The bridge of a screw-driving robot is a hollow beam, 120 mm high, and this plate closes its right end. It also stops a runaway head: three rubber buffers press outward on it with 1,000 N together.

Datum: beam's end face x = 0, x outward; y rearward from the web's front face; z from mid-height.
- Beam: touches the plate from y −28 to 108; M5 threads at y −3, z ±41.
- Buffers: M4 studs 10 mm long at y −35, z −18, 0 and 18.
- Front cover: lies against the plate's front edge at y −42; M4 screws at x 6, z ±36.
- Cables up to 7 mm across rise from the column below, 5 mm outside the beam's end, between y 8 and 61. They turn into the beam below z 40.
- The column's cover ends at x 12; stay flush with it.

200 a year, visible from the side.

The flush line at x 12 gives the thickness, and the plate uses all of it. That suits the buffers: their 10 mm studs screw into through threads without standing out on the far side. The front cover's M4 threads sit in the middle of the front edge.

The cables need a way round the beam's corner, so the inner face has a pocket 53 mm wide and 9.5 mm deep, open at the bottom and closed at z 45. It leaves a 2.5 mm skin outside and a full-thickness bar above.

That pocket is the weakest section. The buffers push at y −35, the screws hold at y −3 and the rear edge bears at y 108. The moment beside the pocket is about 29 N·m, and the stress about 55 MPa, well below the yield of 6061-T6. Each M5 screw takes about 650 N.

It is milled from plate, with the screw heads counterbored 5.5 mm, and powder coated with seats and threads masked.

The part in build123d (millimetres):

```python
"""Right end plate. It closes the bridge and carries the front cover and the outer buffers; its pocket leads the cables in from the column."""

from build123d import *

RIGHT = (1, 0, 0)
LEFT = (-1, 0, 0)
FRONT = (0, -1, 0)


def both(half):
    return (-half, half)


def grid(xs, ys, zs):
    """Every combination of the given coordinates, each a number or several."""
    xs, ys, zs = (v if isinstance(v, (tuple, list)) else (v,) for v in (xs, ys, zs))
    return [(x, y, z) for x in xs for y in ys for z in zs]


def row(count, pitch, *middles):
    """Evenly spaced coordinates about each middle."""
    return [m + (k - (count - 1) / 2) * pitch for m in middles or (0,) for k in range(count)]


FACE_T = 7.94
PITCH = {3: 0.5, 4: 0.7, 5: 0.8, 6: 1, 8: 1.25}  # ISO metric coarse
CLEAR = {3: 3.4, 4: 4.5, 5: 5.5, 6: 6.6, 8: 9}  # ISO 273 medium
COUNTERBORE = {3: 6.2, 4: 7.8, 5: 9.5, 6: 11}
RUN_OUT = 3  # pitches of tap drill below a blind thread
CARRIAGE_GAP = 30
BRIDGE_H = 120
BRIDGE_FRONT = 408
BRIDGE_SCREW_ZS = both(36)
DUCT_YS = (466, 519)
END_PLATE_T, END_POCKET_DEEP, END_POCKET_TOP = 12, 9.5, 45
BEAM_Y = 458
BEAM_DEPTH = 108
RIB_Z = 41
BEAM_END_SCREWS = (-3, both(RIB_Z))
CARRIAGE_T = 10
X_BUFFER_ZS = row(3, 18)
CUT = Mode.SUBTRACT
UNDER_TOP = (Align.CENTER, Align.CENTER, Align.MAX)


def facing(point, out, along=None):
    """A place whose z points along out."""
    return Plane(origin=point, x_dir=along, z_dir=out).location


def slab(xs, ys, zs, mode=Mode.ADD):
    """A block between two values on each axis."""
    with Locations((sum(xs) / 2, sum(ys) / 2, sum(zs) / 2)):
        Box(*(abs(b - a) for a, b in (xs, ys, zs)), mode=mode)


def drilled(d, depth, out, points):
    """Holes into the face that looks along out."""
    with Locations(*[facing(p, out) for p in points]):
        Cylinder(d / 2, depth, align=UNDER_TOP, mode=CUT)


def tapped(size, depth, out, points):
    """Blind threads, with the tap drill running on below."""
    drilled(size, depth, out, points)
    drilled(round(size - PITCH[size] + 0.01, 1), depth + RUN_OUT * PITCH[size], out, points)


def tapped_through(size, depth, out, points):
    drilled(size, depth, out, points)


def clearance(size, depth, out, points, sink=0):
    drilled(CLEAR[size], depth, out, points)
    if sink:
        drilled(COUNTERBORE[size], sink, out, points)


def prism(plane, corners, span, mode=Mode.ADD):
    """An outline of corners (u, v) or (u, v, radius), extruded between two offsets from its plane."""
    with BuildSketch(plane.offset(span[0])) as outline:
        Polygon(*[c[:2] for c in corners], align=None)
        for u, v, radius in (c for c in corners if len(c) == 3):
            fillet(outline.vertices().sort_by_distance((u, v, 0))[0], radius)
    extrude(outline.sketch, span[1] - span[0], dir=plane.z_dir, mode=mode)


X_BUFFERS = grid(0, -CARRIAGE_GAP - CARRIAGE_T / 2, X_BUFFER_ZS)

front, top = BRIDGE_FRONT + FACE_T - BEAM_Y, BRIDGE_H / 2
near, far = (y - BEAM_Y for y in DUCT_YS)
with BuildPart() as plate:
    slab((0, END_PLATE_T), (front, BEAM_DEPTH), both(top))
    prism(Plane.YZ, [(near, -top), (far, -top), (far, END_POCKET_TOP, 7), (near, END_POCKET_TOP, 7)], (0, END_POCKET_DEEP), CUT)
    clearance(5, END_PLATE_T, RIGHT, grid(END_PLATE_T, *BEAM_END_SCREWS), 5.5)
    tapped(4, 9.5, FRONT, grid(END_PLATE_T / 2, front, BRIDGE_SCREW_ZS))
    tapped_through(4, END_PLATE_T, LEFT, X_BUFFERS)

result = plate.part
```
